A slide-in battery sits across the body of a spraying robot and needs a seat that guides and holds it. Datum: middle of the pack's underside; the pack enters from +x.

- Pack: 190 (x) × 196 × 146 mm, its edges along x rounded 5 mm, 11 kg; allow 2.5 g.
- Far end, x = −95: two 8 mm pins at y = ±70, z = 18. They enter rubber grommets made for 12 mm holes in 3 mm sheet.
- Near end: ears with inner faces at x = 91, held by M6 screws at y = ±112, z = 18.
- Below: two cross tubes, 30 mm wide, tops at z = −27, centred at y = −60 and 144.
- Far wall: inner face at x = −139, with slots 3.2 mm wide and 14.2 mm high at y = ±100.5, z = 16.
- Damp inside; 60 a year.

One blank of 3 mm S235 with six bends does the work of several brackets. The bed lies under the pack. Two side guides, 30 mm high, leave 1 mm a side, so the pack slides in without searching. They run on to the far wall, where their tabs enter the slots. At the near end a folded leg stands on both cross tubes. All of it is then welded in place.

The far flange stands at x = −97, 2 mm behind the pack. The ears therefore seat first, and the grommets' lips fill the gap. The pins carry that end, so only the near end needs screws. Two small flanges folded from the guides take the ears, with 8 mm holes for M6 weld nuts.

Under 270 N the folds make the tray stiff enough, so I cut a 130 mm square window in the bed to save weight.

The part in CadQuery (millimetres):

```python
"""Battery tray."""

import math
import cadquery as cq

SIDES = (1, -1)  # the steered end, at -y, is the front
SHEET = 3
WELD_NUT = {4: (9, 3.5, 6), 5: (10, 4, 7), 6: (11, 5, 8)}  # DIN 929: across flats, height, hole in the sheet
TAB = 14
BODY_X = 142
BODY_LOW = 105
INNER_X = BODY_X - SHEET
TUBE = 30
OUTRIGGER_Y = (-48, 156)
TRAY_Z = BODY_LOW + TUBE
DOOR_Y = 12
BATTERY, BATTERY_Z, BATTERY_EAR_T = (190, 196, 146), 162, 4
BATTERY_SCREWS, BATTERY_PINS = ([(s * y, 18) for s in SIDES] for y in (112, 70))  # from the pack's middle and underside
GROMMET_HOLE = 12
GUIDE_H = 30
GUIDE_Y, GUIDE_TAB_Z = BATTERY[1] / 2 + 1, 16


def bend(plane, axis, x, y, length, both=False):
    """A quarter bend around an axis normal to the plane, in the quadrant with the signs x and y."""
    r, t = SHEET, 2 * SHEET
    c = math.sqrt(0.5)
    return (
        cq.Workplane(plane, origin=axis)
        .moveTo(x * r, 0)
        .lineTo(x * t, 0)
        .threePointArc((x * t * c, y * t * c), (0, y * t))
        .lineTo(0, y * r)
        .threePointArc((x * r * c, y * r * c), (x * r, 0))
        .close()
        .extrude(length, both=both)
    )


TRAY_BACK, TRAY_EAR = -BATTERY[0] / 2 - 2, BATTERY[0] / 2 - BATTERY_EAR_T  # the face 2 mm behind the pack's far end, and the face that its ears meet

half, far, near = GUIDE_Y - SHEET, TRAY_BACK + SHEET, BATTERY[0] / 2
high, knee, leg, foot = GUIDE_H - SHEET, TRAY_EAR - 2 * SHEET, BATTERY_Z - 2 * SHEET - TRAY_Z, OUTRIGGER_Y[1] + 10 - DOOR_Y

# the pack slides in along -x on z = 0
edge = [(far, half - 8), (far + 6, half), (knee, half), (near, half - 8)]
window = cq.Workplane("XY").box(130, 130, 4 * SHEET).edges("|Z").fillet(15)
bed = (
    cq.Workplane("XY", origin=(0, 0, -SHEET))
    .polyline([*edge, *((x, -y) for x, y in edge[::-1])])
    .close()
    .extrude(SHEET)
    .cut(window)
)

# takes the pack's pins
back = (
    cq.Workplane("YZ", origin=(TRAY_BACK - SHEET, 0, 0))
    .center(0, SHEET + high / 2)
    .rect(2 * (half - 8), high)
    .extrude(SHEET)
    .edges("|X and >Z")
    .fillet(4)
    .faces(">X")
    .workplane(origin=(0, 0, 0))
    .pushPoints(BATTERY_PINS)
    .hole(GROMMET_HOLE)
    .union(bend("XZ", (far, 0, SHEET), -1, -1, half - 8, both=True))
)

# stands on both outriggers
top = -2 * SHEET
stand = (
    cq.Workplane("YZ", origin=(near + SHEET, 0, 0))
    .polyline([
        (8 - half, top), (8 - half, top - leg), (foot, top - leg),
        (foot, top - 9), (half - 8, top - 9), (half - 8, top),
    ])
    .close()
    .extrude(SHEET)
    .edges("|X and (<Z or >Y)")
    .fillet(3)
    .edges(cq.selectors.NearestToPointSelector((near + 1.5 * SHEET, half - 8, top - 9)))
    .fillet(2)
    .union(bend("XZ", (near, 0, top), 1, 1, half - 8, both=True))
)

ear = (
    cq.Workplane("YZ", origin=(TRAY_EAR - SHEET, 0, 0))
    .center(GUIDE_Y + 2 * SHEET + 8, SHEET + (high + 4) / 2)
    .rect(16, high - 4)
    .extrude(SHEET)
    .edges("|X and >Y")
    .fillet(4)
    .faces(">X")
    .workplane(origin=(0, 0, 0))
    .pushPoints(BATTERY_SCREWS[:1])
    .hole(WELD_NUT[6][2])
    .union(bend("XY", (knee, GUIDE_Y + 2 * SHEET, SHEET + 4), 1, -1, high - 4))
)

guide = (
    cq.Workplane("XZ", origin=(0, GUIDE_Y, 0))
    .polyline([
        (knee, SHEET), (knee, GUIDE_H), (-INNER_X, GUIDE_H),
        (-INNER_X, 2 * SHEET), (far + 6, 2 * SHEET), (far + 6, SHEET),
    ])
    .close()
    .extrude(-SHEET)
    .edges(cq.selectors.NearestToPointSelector((far + 6, GUIDE_Y + SHEET / 2, 2 * SHEET)))
    .fillet(2)
    .union(cq.Workplane("XY").box(2 * SHEET, SHEET, TAB).translate((-INNER_X, GUIDE_Y + SHEET / 2, GUIDE_TAB_Z)))
    .union(bend("YZ", (far + 6, half, SHEET), 1, -1, knee - far - 6))
    .union(ear)
)

result = bed.union(back).union(stand).union(guide).union(guide.mirror("XZ"))
```
